This cover closes the front half of the robot's body, from the base to the shoulders. Datum: the floor under the axle's middle.

- Below: a band, 259 mm to each side at the axle, top at 170 mm; overlap it from outside.
- Above: the shoulder cover's rim at 1,190 mm, 388 mm wide, 55 mm forward.
- Behind: the rear cover, on the axle line.
- Mounting blocks, 14 mm deep, bonded inside. Their backs lie 226, 125 and 46 mm forward at heights 305, 780 and 1,155, and 120, 52 and 52 mm to each side.
- Three sonars at height 183, at the middle and 118 mm to each side; each has two 14 mm eyes, 23 mm apart.
- The screen's bracket, 132 by 124 mm, passes through at height 1,066.

Stay within 280 mm of the datum to each side and 280 mm forward. Visitors push with 57 N; 10 to 35 °C. 150 a year, with little money for tools.

At 150 a year a mould for a cover a metre tall can't pay, so I form it from ABS over a male tool and rout the edges and openings. The wall is 3 mm.

It comes off the tool fore and aft. That lets the sides narrow to a waist about 270 mm wide, between a 526 mm hem and the shoulders, without an undercut. The side walls have 3° of draft toward the front.

The mounting blocks lie on one slope, so the front is a flat that leans back by 12° above a short upright skirt. The sonars sit in that skirt and look out level, through 14.5 mm holes.

The hem ends at 165 mm and overlaps the band by 5 mm, with 1 mm between them at the sides. The cover stops 1.5 mm under the shoulder rim and leaves half of a 1.5 mm seam at the axle line. The chest opening, 144 by 136 mm, clears the bracket by 6 mm at each side.

The part in FreeCAD (millimetres):

```python
"""Front shell."""

import math
import FreeCAD as App
import Part
from FreeCAD import Vector

tan = lambda degrees: math.tan(math.radians(degrees))
WALL = 3  # formed ABS
DRAFT = 3  # of every formed wall
LEAN = 12  # of the front above the upright skirt, and of the screen
HEM_Z = 165
KNEE_Z = 242
WAIST_Z = 930
YOKE_Z = 1190
HEM_HALF = 263
HEM_DEPTH = 257  # from the axle to the front and to the back
HALF_WIDTH = [(HEM_Z, HEM_HALF, 0), (205, HEM_HALF, 35), (480, 221, 150), (950, 125, 70), (1115, 198, 65), (YOKE_Z, 194, 0)]
FRONT = [(HEM_Z, HEM_DEPTH, 0), (KNEE_Z, HEM_DEPTH, 38), (YOKE_Z, HEM_DEPTH - (YOKE_Z - KNEE_Z) * tan(LEAN), 0)]
REAR = [*FRONT[:2], (WAIST_Z, HEM_DEPTH - (WAIST_Z - KNEE_Z) * tan(LEAN), 80), (1120, 142, 55), (YOKE_Z, 138, 0)]
CORNER_X = [(HEM_Z, 100, 0), (205, 100, 35), (950, 55, 70), (1115, 85, 65), (YOKE_Z, 85, 0)]  # length of a corner, across
CORNER_Y = [(HEM_Z, 100, 0), (205, 100, 35), (YOKE_Z, 50, 0)]  # and fore and aft
SEAM = 1.5  # gap between covers
CHEST_WINDOW, CHEST_WINDOW_Z = (144, 136, 6), 1066  # for the screen bracket
SONAR_Z = 183
SONAR_PITCH = 118
SONAR_EYES = 23
SONAR_HOLE = 14.5
REAR_SONAR_X = 90


def faired(corners, z):
    """A profile's size at height z: straight from corner to corner, with a parabolic blend at each."""
    slopes = [(b[1] - a[1]) / (b[0] - a[0]) for a, b in zip(corners, corners[1:])]
    size = corners[0][1] + slopes[0] * (z - corners[0][0])
    for (height, _, blend), before, after in zip(corners[1:-1], slopes, slopes[1:]):
        past = z - height
        size += (after - before) * (past if past > blend else max(past + blend, 0) ** 2 / (4 * blend))
    return size


def slope(corners, z):
    return faired(corners, z + 0.5) - faired(corners, z - 0.5)


def inside(corners, z, wall):
    """The same, one wall further in."""
    return faired(corners, z) - wall * math.hypot(1, slope(corners, z))


def bezier(points):
    curve = Part.BezierCurve()
    curve.setPoles(points)
    return curve.toShape()


def half_outline(z, half, depth, corner_x, corner_y, side, mid=0, start=0):
    """Side, corner, face, corner and side of the body at height z; side is -1 for the front, and start is the distance from the parting."""
    corner = Vector(half - depth * tan(DRAFT), mid + side * depth, z)
    begin = Vector(half - start * tan(DRAFT), mid + side * start, z)
    a, b = corner + Vector(corner_y * tan(DRAFT), -side * corner_y, 0), corner - Vector(corner_x, 0, 0)
    curve = [a, a + (corner - a) * 0.56, b + (corner - b) * 0.56, b]
    across = lambda p: Vector(-p.x, p.y, p.z)
    return [Part.makeLine(begin, a), bezier(curve), Part.makeLine(b, across(b)), bezier([across(p) for p in curve[::-1]]), Part.makeLine(across(a), across(begin))]


def body_outline(z, side, wall, start=SEAM / 2):
    return half_outline(z, inside(HALF_WIDTH, z, wall), inside(FRONT if side < 0 else REAR, z, wall), faired(CORNER_X, z) - wall, faired(CORNER_Y, z) - wall, side, start=start)


def steps(first, last, count):
    return [first + (last - first) * k / (count - 1) for k in range(count)]


def shell_sections(side):
    """The wall of a half shell, from the hem to the yoke."""
    sections = []
    for z in steps(HEM_Z, YOKE_Z - SEAM, 56):
        outer, inner = body_outline(z, side, 0), body_outline(z, side, WALL)
        last = Part.makeLine(outer[-1].Vertexes[-1].Point, inner[-1].Vertexes[-1].Point)
        first = Part.makeLine(inner[0].Vertexes[0].Point, outer[0].Vertexes[0].Point)
        sections.append(Part.Wire([*outer, last, *inner[::-1], first]))
    return sections


SONARS = [(-1, x) for x in (-SONAR_PITCH, 0, SONAR_PITCH)] + [(1, -REAR_SONAR_X), (1, REAR_SONAR_X)]


def sonar_holes(side):
    return [
        Part.makeCylinder(SONAR_HOLE / 2, HEM_DEPTH + 10, Vector(x + eye, 0, SONAR_Z), Vector(0, side, 0))
        for s, x in SONARS if s == side
        for eye in (-SONAR_EYES / 2, SONAR_EYES / 2)
    ]


def front_openings():
    width, height, radius = CHEST_WINDOW
    length = HEM_DEPTH + 10
    window = Part.makeBox(width, length, height, Vector(-width / 2, -length, CHEST_WINDOW_Z - height / 2))
    window = window.makeFillet(radius, [e for e in window.Edges if e.BoundBox.YLength > 1])
    return [*sonar_holes(-1), window]


shell = Part.makeLoft(shell_sections(-1), True, False, False, 8)
shell = shell.cut(front_openings())

result = shell
Part.show(result)
```
